Inside a machine base, three compressed-air units need a common upright mounting, facing the front service doors.

It hangs from two parallel steel tubes, each 60 mm wide, with centres 500 mm apart and level undersides. Take the datum midway between them, on the undersides. The units sit in a row 130 mm below it, centred at x = -190, 40 and 200 mm. Each is held by two M6 screws, 100 mm apart and level, and can be reached only from the front. An M6 earth stud is also welded on, at x = -250 and 40 mm down.

The units weigh 3 kg together. Both outer units have a lockable valve, and somebody turning one may push with 200 N at the line of the screws. There is 330 mm free below the tubes. One per machine, 60 a year, painted with the base.

Hanging from two tubes and facing forward suggests an angle: an upright face with a flange to weld under the tubes. It is laser-cut from S235 and bent once.

The width is 560 mm, so the 40 mm flange covers both tubes fully: 500 + 60. The face is 250 mm high, within the 330 mm available.

The valve push decides the thickness. 200 N at 130 mm is 26 N m. Only the flange that lies on the tubes resists it well, and the outer units sit close to one tube. From x = 200 mm the nearer tube takes 450 / 500 of the push, which is 23.4 N m on 60 mm of flange. In 3 mm sheet that is 23,400 / (60 x 3² / 6), 260 N/mm², above the 235 N/mm² yield.

So 3 mm is too thin: its stress would be about 11% over yield. The panel is therefore 4 mm thick, which gives 23,400 / (60 x 4² / 6), about 146 N/mm².

Even 4 mm is thin for an M6 thread, and nobody can hold a nut behind. Six holes of 8.7 mm therefore take clinch nuts on the rear face, and each unit can be changed from the front.

The part in CadQuery (millimetres):

```python
"""Air panel, drawn with y up and z toward the doors: y = 0 is the tubes' underside, z = 0 is the rear face, and DOWN runs to the rear."""

import cadquery as cq

AIR_PANEL_W = 560
AIR_PANEL_H = 250
AIR_PANEL_T = 4
CLINCH = {4: (5.4, 7.9, 2), 6: (8.7, 11, 4)}  # shank, body, height


def about(half, middle=0):
    return middle - half, middle + half


def bent(h, flange, t):
    """Section of a bent sheet: the inside radius is t."""
    return (
        cq.Workplane("YZ")
        .moveTo(-h, 0)
        .lineTo(-2 * t, 0)
        .tangentArcPoint((0, 2 * t), relative=False)
        .lineTo(0, flange)
        .lineTo(-t, flange)
        .lineTo(-t, 2 * t)
        .tangentArcPoint((-2 * t, t), relative=False)
        .lineTo(-h, t)
        .close()
    )


AIR_UNIT_X, DUMP_VALVE_X, LOCKOUT_X, AIR_GEAR_Y, AIR_GEAR_PITCH = -190, 40, 200, -130, 100
AIR_PANEL_HOLES = [(x, AIR_GEAR_Y) for unit in (AIR_UNIT_X, DUMP_VALVE_X, LOCKOUT_X) for x in about(AIR_GEAR_PITCH / 2, unit)]

part = bent(AIR_PANEL_H, 40, AIR_PANEL_T).extrude(AIR_PANEL_W / 2, both=True)

# A sheet is too thin for this thread: it takes a clinch nut on its far side.
result = (
    part.copyWorkplane(cq.Workplane("XY", origin=(0, 0, AIR_PANEL_T)))
    .pushPoints(AIR_PANEL_HOLES)
    .hole(CLINCH[6][0], AIR_PANEL_T)
)
```
